- A 102 kg head climbs a square steel column, 90 mm wide and 1,125 mm long. One rail on each side of the column guides it.
- Datum: the column's side face for depth, and its foot for height.
- Rollers of 26 mm diameter pinch the rail from front and back, with their axes about 56 mm apart. They touch it from 7 to 19 mm out from the column.
- Roller axes travel between 45 and 1,096 mm up.
- Bronze pads, shimmed to suit, face the rail's outer side about 25 mm from the column.
- Worst load is about 2,400 N on one roller.
- The head must run without tight spots over the full travel.
- Rain and grit; 240 a year.

Welding a long bar to a tube bends both, so straightness has to come last. The rail is sawn from bright flat bar in S355, welded on, and its three running faces are then milled with both rails on the column.

- The foot keeps its 32 mm width for the first 6 mm. It carries the weld, and the rollers start 1 mm beyond it.
- Above that the rail is milled to 30 mm, 1 mm off each side, and stands 25 mm out.
- It is 1,121 mm long, which covers the rollers' travel with room at both ends.

A 12 mm wide steel roller at 2,400 N presses with 0.418 × √(2,400 × 206,000 / (12 × 13)) = 740 MPa. S355 takes that at a slow, occasional peak, but it is the face that will wear.

The model, in CadQuery:

```python
"""Column rail. Its three running faces are milled after it is welded to the column.

z = 0 is the rail's lower end, 2 mm above the column's foot; y runs outward from the column's side face.
"""

import cadquery as cq

DECK_Z = 325
BASE_TUBE = 50
BASE_TOP = DECK_Z + BASE_TUBE
COLUMN_TOP = 1500
RAIL_W, RAIL_H, RAIL_FOOT, RAIL_STOCK = 30, 25, 6, 1

length = COLUMN_TOP - BASE_TOP - 4

foot = cq.Workplane("XY").box(
    RAIL_W + 2 * RAIL_STOCK, RAIL_FOOT, length, centered=(True, False, False)
)
head = cq.Workplane("XY", origin=(0, RAIL_FOOT, 0)).box(
    RAIL_W, RAIL_H - RAIL_FOOT, length, centered=(True, False, False)
)

result = foot.union(head)
```
